Where the motor leads leave the inner end of a drone's arm tube, they'd rub on a sawn aluminium edge. Design something that prevents it for the life of the craft.

The tube is 40 × 50 mm outside with 2 mm corners, and 37 × 47 mm inside with 0.5 mm corners. Inside, reinforcing plates begin 8.5 mm from the end. Four 6.5 mm power leads and two 3 mm signal leads pass through, and they turn sideways soon after they come out. For transport, the whole arm is drawn out endways through a channel only 40.4 mm wide and 50 mm high, so nothing may stand out beyond the tube's own outline. Expect steady vibration from the rotors and no other load. Each craft has eight arms; we need 48 a year.

The leads need a smooth, non-metallic edge that can't work loose. A push-in frame of powder-printed PA12, bonded in place, gives that at 48 a year without a mould.

The flange is 39 × 49 mm with 1.5 mm corners, which is 0.5 mm inside the tube's outline all round. At the tube's full 40 × 50 mm it could catch in the channel when the arm is drawn out. A print of this size varies by about ±0.3 mm, or 0.15 mm a side, and the plug can sit 0.2 mm off centre, so an edge could stand out by 0.35 mm where the channel has no play in height. The smaller flange stays inside the outline and still covers the sawn end's inner edge, where the leads pass. It is 2 mm thick, with a 1.5 mm radius round the opening where the leads turn away.

The plug behind it measures 36.6 × 46.6 mm, which leaves 0.2 mm on each side for adhesive. It reaches 8 mm in, 0.5 mm short of the reinforcing plates. Its wall is only 1.2 mm because it carries no load. That leaves an opening of 34.2 × 44.2 mm, so all six leads pass without being pressed together.

The model, in CadQuery:

```python
"""Spar bush."""

import cadquery as cq

TUBE_W, TUBE_H, TUBE_WALL, TUBE_R = 40, 50, 1.5, 2
OUTER_WALL = 1
BUSH_WALL, BUSH_DEEP, BUSH_FLANGE = 1.2, 8, 2  # where the leads leave a spar
BUSH_INSET = 0.5  # of the flange, inside the tube's outline on each side, so that it can't catch when the arm is drawn out
MOUNT_PLAY = 0.2  # on each side, in the tubes; epoxy fills it
MOUNT_Z, MOUNT_STEP = OUTER_WALL + MOUNT_PLAY, TUBE_WALL - OUTER_WALL  # of the arm's motor mount, whose end in this tube is smaller all round by the step; the bush's plug has that end's size
MOUNT_W, MOUNT_H = TUBE_W - 2 * MOUNT_Z, TUBE_H - 2 * MOUNT_Z
TENON_W = MOUNT_W - 2 * MOUNT_STEP
TENON_H = MOUNT_H - 2 * MOUNT_STEP


def make_spar_bush():
    """Keeps the leads off the cut edge at a spar's inner end."""
    opening = (
        cq.Workplane("XY")
        .box(TENON_W - 2 * BUSH_WALL, TENON_H - 2 * BUSH_WALL, 2 * BUSH_DEEP)
        .edges("|Z")
        .fillet(3)
    )
    return (
        cq.Workplane("XY")
        .rect(TUBE_W - 2 * BUSH_INSET, TUBE_H - 2 * BUSH_INSET)
        .extrude(BUSH_FLANGE)
        .edges("|Z")
        .fillet(TUBE_R - BUSH_INSET)
        .union(cq.Workplane("XY").rect(TENON_W, TENON_H).extrude(-BUSH_DEEP))
        .cut(opening)
        .edges(
            cq.selectors.BoxSelector(
                (-TENON_W / 2, -TENON_H / 2, BUSH_FLANGE - 0.5),
                (TENON_W / 2, TENON_H / 2, BUSH_FLANGE + 0.5),
                boundingbox=True,
            )
        )
        .fillet(1.5)
    )


result = make_spar_bush()
```
